Half of the sixteen reagent containers in our stainer need something that holds a name tag, 12 x 12 mm, and can be moved to another container without tools.

It goes on the container's straight end wall. The datum is the wall's outer face at the rim. The wall is polypropylene, 1.5 mm thick, and both faces lean inward by 1 degree on the way down. Outside it has a bead 20 mm wide that stands 0.6 mm proud and reaches from the rim to 8 mm below. The liquid stands 24 mm below the rim, and its alcohol vapour is always there. Needles pass 28 mm above the rim. It must not come off when the container is lifted or washed. That makes 1,600 a year.

A spring clip over the rim needs no tool, and the bead gives it something to catch. I cut it from 0.38 mm stainless 304, 14 mm wide, and form it over a mandrel. It stands alcohol vapour and washing, and the shape needs no press tool.

The outer leg stands 1.3 mm off the wall, clear of the bead, and gives a flat for the tag. Below the bead it turns in to a nose, whose slope meets the bead's lower edge 8 mm under the rim. A flared tail lets it ride over the bead on the way down. The inner leg is the longer one, 13 mm below the rim, so it finds the container first and still ends above the liquid. It bears at its tip and on the rim's inner edge.

Unsprung, the legs overlap the wall by 0.13 and 0.25 mm; the nose would reach 0.35 mm only if its bend were sharp. That 0.38 mm gives a grip of about 1 N and some 60 MPa in the strip. The clip weighs under 2 g, and to come off it must spread by another 0.6 mm, over the bead. Snapping it on spreads it as far, and takes the strip to some 150 MPa. Annealed 304 yields at about 205 MPa, which leaves little for rough hands, so the strip should be cold rolled, not annealed. The top is 7 mm above the rim, well under the needles.

The part in build123d (millimetres):

```python
"""Container clip. Sprung over the rim of the end wall of a container that has no handle; it carries the reagent's tag. Its nose catches under the bead.

The origin is the middle of the container's foot, z up. The brief's datum, the wall's outer face at the rim, is at x = -46, z = 92."""

import math
from build123d import *

UP = (0, 0, 1)
WIDTH = 950
CONTAINER_L = 92
CONTAINER_H = 92
WALL = 1.5
DRAFT = 1
BEAD = (0.6, 20, 8)
CLIP = 0.38


def about(middle, size):
    return middle - size / 2, middle + size / 2


def folded(t, inward, base, *flanges, r=None):
    """Bent sheet. base and flanges: the corners of each flat on one face of the sheet, as if the bends were sharp; the metal lies
    inward of the base. A flange's first two corners lie on an edge of an earlier flat. (corners, radius) sets a bend's own inside radius."""
    def flat(points):
        return Face(Wire.make_polygon(points))

    def strip(a, e, u, lo, hi, depth):
        return flat([a + e * lo, a + e * hi, a + e * hi - u * depth, a + e * lo - u * depth])

    def on_line(p, a, e):
        return (p - a).cross(e).length < 1e-3

    def reach(face, a, e, length):
        runs = [sorted((Vector(v) - a).dot(e) for v in edge.vertices()) for edge in face.edges() if all(on_line(edge @ k, a, e) for k in (0, 0.5, 1))]
        return max(runs, key=lambda run: min(run[1], length) - max(run[0], 0))

    flats = [[[Vector(p) for p in base], Vector(inward), flat(base)]]
    bends = []
    for flange in flanges:
        corners, inner = flange if isinstance(flange, tuple) else (flange, r or t)
        corners = [Vector(p) for p in corners]
        a, e, length = corners[0], (corners[1] - corners[0]).normalized(), (corners[1] - corners[0]).length
        parent, ends = next((f, sorted(((p - a).dot(e), (q - a).dot(e)))) for f in flats for p, q in zip(f[0], f[0][1:] + f[0][:1])
                            if on_line(p, a, e) and on_line(q, a, e) and ((p - a).dot(e) - length / 2) * ((q - a).dot(e) - length / 2) < 0)
        u = e.cross(parent[1])
        u = -u if flat(parent[0]).is_inside(a + e * (length / 2) + u * 0.2) else u
        v = (corners[2] - a - e * (corners[2] - a).dot(e)).normalized()
        angle, side = math.acos(u.dot(v)), 1 if v.dot(parent[1]) > 0 else -1
        radius = inner + t if side > 0 else inner
        back = radius * math.tan(angle / 2)
        cuts = [strip(a, e, u, 0, length, back)]
        for start, way, over in ((0, -1, -ends[0]), (length, 1, ends[1] - length)):
            relief = over > 4 * t
            cuts.append(strip(a + u, e, u, start, start + way * (t if relief else over + t), back + 1 + t * relief))
        parent[2] = parent[2].cut(*cuts).faces().sort_by(SortBy.AREA)[-1]
        child = [corners, parent[1] * math.cos(angle) - u * (side * math.sin(angle)), flat(corners).cut(strip(a, e, -v, -WIDTH, 2 * WIDTH, back)).face()]
        flats.append(child)
        bends.append((parent, child, a - u * back, a + v * back, e, length, parent[1] * (side * radius), u.cross(v), angle))
    solids = [Solid.extrude(face, way * t) for _, way, face in flats]
    for parent, child, a, b, e, length, to_centre, axis, angle in bends:
        runs = reach(parent[2], a, e, length), reach(child[2], b, e, length)
        p, q = a + e * max(runs[0][0], runs[1][0]), a + e * min(runs[0][1], runs[1][1])
        solids.append(Solid.revolve(flat([p, q, q + parent[1] * t, p + parent[1] * t]), math.degrees(angle), Axis(a + to_centre, axis)))
    add(solids[0].fuse(*solids[1:], tol=1e-4))


def panel(axis, span, a, b):
    """A rectangular flat that runs over the span along an axis, from the line through a to the line through b."""
    place = {"x": lambda s, p: (s, *p), "y": lambda s, p: (p[0], s, p[1]), "z": lambda s, p: (*p, s)}[axis]
    return [place(span[0], a), place(span[1], a), place(span[1], b), place(span[0], b)]


ys, (proud, width, drop), top, stand, nose, squeeze = about(0, 14), BEAD, 7 - CLIP, 1.3, 0.35, 0.25
catch = [(-stand, top), (-stand, stand - proud - drop), (nose, -nose - proud - drop), (nose - 1.7, -nose - proud - drop - 2.5)]
back = [(WALL + 0.05, top), (WALL - squeeze, -13)]  # bears at its tip and on the rim's inner edge; it is the longer leg, and leads
catch, back = ([(x - CONTAINER_L / 2 - z * math.tan(math.radians(DRAFT)), CONTAINER_H + z) for x, z in leg] for leg in (catch, back))
with BuildPart() as clip:
    folded(CLIP, UP, panel("y", ys, catch[0], back[0]), panel("y", ys, *back), *[panel("y", ys, a, b) for a, b in zip(catch, catch[1:])])

result = clip.part
```
